Cord, webbing and crusty bread slip under a plain edge, so a pocket tool gets a second blade for them. Datum: its pivot, x toward the tip when closed, y toward the handle's mouth.

- It turns on a 3.9 mm barrel and lies against a wall, with a 0.3 mm washer between.
- A leaf spring 1.2 mm thick presses on its base with 40 to 50 N. The leaf's face is 4.5 mm from the pivot on the -y side, falls away toward the tip at 17° to x, and ends 2 mm past the perpendicular's foot toward the butt. It holds the blade shut, and open after 166°.
- The leaf's curled tail, R3, is at (47.2, -5.8).
- Walls' rim at y = 3.4 near x = 25. A fingernail must reach the blade from the wall's side.
- The next implement has a finger hold at x = 18 to 19.5, with its underside at y = 5.1 to 5.5; leave it reachable.
- Load: 50 N on the middle of the edge.
- Rain and food. 200,000 a year.

Teeth protect the edge between them and bite into fibres. Eight scallops of R2.5 at a 2.8 mm pitch leave points 0.43 mm high, from x = 14.6 to the end at 37. That stops well short of the leaf's tail.

The blade is blanked from 1.5 mm 420 stainless with the scallops already in its outline, hardened to 54 HRC and ground. All grinding is on one face: a 12° bevel, then 25° in each scallop. The other face stays flat.

The spine lies at y = 4.9, below the neighbour's finger hold and 1.5 mm above the rim at x = 25. The nail groove is there, on the bevelled face, which looks toward the wall.

The base has a closed flat with a kick 8 mm out, a round heel that lifts the leaf 0.9 mm, and an open flat. Its step is undercut 5° and takes the cutting load: 50 N at 25.8 mm over a 5.1 mm arm is 253 N along the leaf.

The model, in FreeCAD:

```python
"""Serrated knife."""

import FreeCAD as App
import Part
from FreeCAD import Vector
from math import cos, radians, sin, tan

HOLE = 4
LEAF_T = 1.2
LEAF_SLOPE = 17  # the leaf's face to x, with the blade shut
UNDERCUT = 5  # the step leans over the leaf's end, so that thrust seats it
BLADE_SWING = 166
JAW_T = 5
CAM_FLAT, CAM_SHUT, CAM_OPEN, KICK, STEP = 4.5, 2, 3, 8, 1.4  # the flats' distance from the pivot; along them, the leaf's end, the open flat's heel and the kick; the step's height
SPINE, EDGE, PLUNGE, RICASSO = 4.9, -2.8, 10.3, (9, -3.9)
BLADE_T = 1.5
SPUR_TO = 6
LAND = 0.4
NICK_Y = 4
NICK_DEPTH = 0.55
NICK_R = 42
NICK_LEAN = 25
SAW_L, SAW_GRIND, SAW_HONE, SAW_PITCH, SAW_R, SAW_TEETH, SAW_NICK_X = 37, 12, 25, 2.8, 2.5, 8, 25


def turned(x, y, angle):
    a = radians(angle)
    return Vector(x * cos(a) - y * sin(a), x * sin(a) + y * cos(a), 0)


def bevel(start, end, z, angle):
    """What a wheel takes off along a straight edge that runs in +x; the metal lies to its left."""
    x, y = start
    profile = Part.makePolygon([
        Vector(x, y, z),
        Vector(x, y + JAW_T / tan(radians(angle)), z + JAW_T),
        Vector(x, y - 1, z + JAW_T),
        Vector(x, y - 1, z),
        Vector(x, y, z),
    ])
    return Part.Face(profile).extrude(Vector(end[0] - x, 0, 0))


def nick(x):
    """The nail groove: a leaning vee, swept along a wide arc."""
    top = 2 * NICK_R  # the vee is drawn at the top of its circle, which keeps the seam out of the blade
    vee = Part.makePolygon([Vector(0, 0, top), Vector(0, 2, top - 2), Vector(0, -2, top - 2), Vector(0, 0, top)])
    wheel = Part.Face(vee).revolve(Vector(0, 0, NICK_R), Vector(0, 1, 0), 360)
    wheel.rotate(Vector(0, 0, 0), Vector(1, 0, 0), NICK_LEAN)
    wheel.translate(Vector(x, NICK_Y, BLADE_T - NICK_DEPTH))
    return wheel


SAW_RISE = (SAW_R**2 - SAW_PITCH**2 / 4) ** 0.5
SAW_CENTRES = [(SAW_L - SAW_PITCH * (i + 0.5), EDGE - SAW_RISE) for i in reversed(range(SAW_TEETH))]
SAW_EDGE = [(PLUNGE, EDGE), (SAW_L + 1, EDGE)]


def serrated_blank():
    """The cam base, with a blade that runs from the kick round to the spine."""
    shut = 180 - LEAF_SLOPE
    opened, lean = shut - BLADE_SWING, tan(radians(UNDERCUT))
    step = [turned(CAM_SHUT + lean * (LEAF_T - y), CAM_FLAT + y, opened) for y in (STEP, 0)]
    heel, toe, kick = turned(-CAM_OPEN, CAM_FLAT, opened), turned(CAM_SHUT, CAM_FLAT, shut), turned(-KICK, CAM_FLAT, shut)

    # the cam's round back, from heel to toe
    radius = (heel.Length + toe.Length) / 2
    chord = toe - heel
    sagitta = radius - (radius**2 - chord.Length**2 / 4) ** 0.5
    back = (heel + toe) * 0.5 + Vector(chord.y, -chord.x, 0) * (sagitta / chord.Length)

    edges = [Part.Arc(heel, back, toe).toShape()]
    start = Vector(SAW_L - SAW_TEETH * SAW_PITCH, EDGE, 0)
    edges += Part.makePolygon([toe, kick, Vector(*RICASSO, 0), Vector(PLUNGE, EDGE, 0), start]).Edges
    for x, y in SAW_CENTRES:
        end = Vector(x + SAW_PITCH / 2, EDGE, 0)
        edges.append(Part.Arc(start, Vector(x, y + SAW_R, 0), end).toShape())
        start = end
    spine = Vector(30, SPINE, 0)
    edges.append(Part.Arc(start, Vector(35, 2.4, 0), spine).toShape())
    edges += Part.makePolygon([spine, Vector(SPUR_TO, SPINE, 0), step[0], step[1], heel]).Edges

    blank = Part.Face(Part.Wire(edges)).extrude(Vector(0, 0, BLADE_T))
    return blank.cut(Part.makeCylinder(HOLE / 2, BLADE_T))


knife = serrated_blank().cut(bevel(*SAW_EDGE, LAND, SAW_GRIND)).cut(nick(SAW_NICK_X))
for x, y in SAW_CENTRES:
    hone = Part.makeCone(SAW_R - 0.02, SAW_R + BLADE_T / tan(radians(SAW_HONE)), BLADE_T, Vector(x, y, 0.02))
    knife = knife.cut(hone)

result = knife
Part.show(result)
```
